A housing is needed for the bypass diode behind a solar module. Positions run from its centre, heights from its underside.

- It is bonded to the module on an 80 × 36 mm silicone pad with a 14 mm central opening. Two ribbon ends rise there and are soldered from above.
- Two copper plates, 0.8 mm thick and 29 mm wide, lie 5.5 to 30.5 mm either side of centre, undersides at 7 mm. Each has 2.4 mm holes at 18 mm along and ±7 mm across. Their upturned edges reach 12 mm.
- Between them hangs a diode case, 9 mm across, centred at 8.1 mm. It gives off 5.5 W in shade.
- Liquid silicone must cover live metal by 3 mm.
- A lid sits at 18 mm, with a 76 × 32 mm rib reaching 2 mm down. Its four 7 mm hooks, ±26 mm along, catch at 9.7 mm; their barbs reach in to 18.16 mm across, their stems to 19.2 mm.
- Outdoors, −40 to +85 °C, flame-retardant.
- 1,000,000 a year.

At this volume the box is injection moulded, in flame-retardant polycarbonate, with 1.8 mm walls and 1° of draft.

Its room is open at the top, so plates, solder and potting all go in from above. Potting to 15.5 mm covers the plates' edges by 3.5 mm and stays 0.5 mm below the lid's rib. A 14 mm window in the floor matches the pad's opening.

Four posts carry the plates at 7 mm. That holds the diode's case 1.8 mm above the floor, so potting can flow under it. A 2 mm pin on each post passes through the plate and is heat-staked to a 3.5 mm head, wider than the 2.4 mm hole. No screws are needed.

Four catches stand 1 mm out from the long sides, and the lid's barbs bite 0.7 mm under them. They are 9 mm wide for hooks of 7 mm. Each catch runs right up to the rim, so the outside only widens upwards and leaves the mould without slides.

CAD program (CadQuery, mm):

```python
"""Middle box."""

import cadquery as cq

BOX_L = 80
BOX_W = 36
BOX_H = 18
BOX_R = 4
WALL = 1.8
DRAFT = 1
WINDOW_D = 14
POST_Y, POST_D, PIN_D, HEAD_D, HEAD_H = 7, 3.6, 2, 3.5, 1
PLATE_X = 5.5
PLATE_L = 25
PLATE_T = 0.8
PLATE_Z = 7
CATCH_X = 26
CATCH_W = 9
CATCH_H = 8
CATCH_OUT = 1
POST_X = PLATE_X + PLATE_L / 2


def box_form(inset):
    """The box's drafted outside, or with an inset of one wall its room."""
    outline = (
        cq.Sketch()
        .rect(BOX_L - 2 * inset, BOX_W - 2 * inset)
        .vertices()
        .fillet(BOX_R - inset)
    )
    return (
        cq.Workplane("XY", origin=(0, 0, BOX_H))
        .placeSketch(outline)
        .extrude(inset - BOX_H, taper=DRAFT)
        .faces("<Z")
        .edges()
        .fillet(1.5 * WALL - inset)
    )


staked = True

# catches for the lid
catches = (
    cq.Workplane("XY", origin=(0, 0, BOX_H))
    .rarray(2 * CATCH_X, 1, 2, 1)
    .rect(CATCH_W, BOX_W + 2 * CATCH_OUT)
    .extrude(-CATCH_H, taper=DRAFT)
)
window = cq.Workplane("XY").circle(WINDOW_D / 2).extrude(BOX_H)  # for the ribbon ends

posts = (
    cq.Workplane("XY", origin=(0, 0, WALL))
    .rarray(2 * POST_X, 2 * POST_Y, 2, 2)
    .circle(POST_D / 2)
    .extrude(PLATE_Z - WALL, taper=DRAFT)
)
pins = (
    cq.Workplane("XY", origin=(0, 0, PLATE_Z))
    .rarray(2 * POST_X, 2 * POST_Y, 2, 2)
    .circle(PIN_D / 2)
    .extrude(PLATE_T)
)
tip = HEAD_D if staked else PIN_D  # heat-staked over the terminal plates
heads = (
    cq.Workplane("XY", origin=(0, 0, PLATE_Z + PLATE_T))
    .rarray(2 * POST_X, 2 * POST_Y, 2, 2)
    .circle(tip / 2)
    .extrude(HEAD_H * (HEAD_D / tip) ** 2)
)

result = (
    box_form(0)
    .union(catches)
    .cut(box_form(WALL))
    .cut(window)
    .union(posts)
    .union(pins)
    .union(heads)
)
```
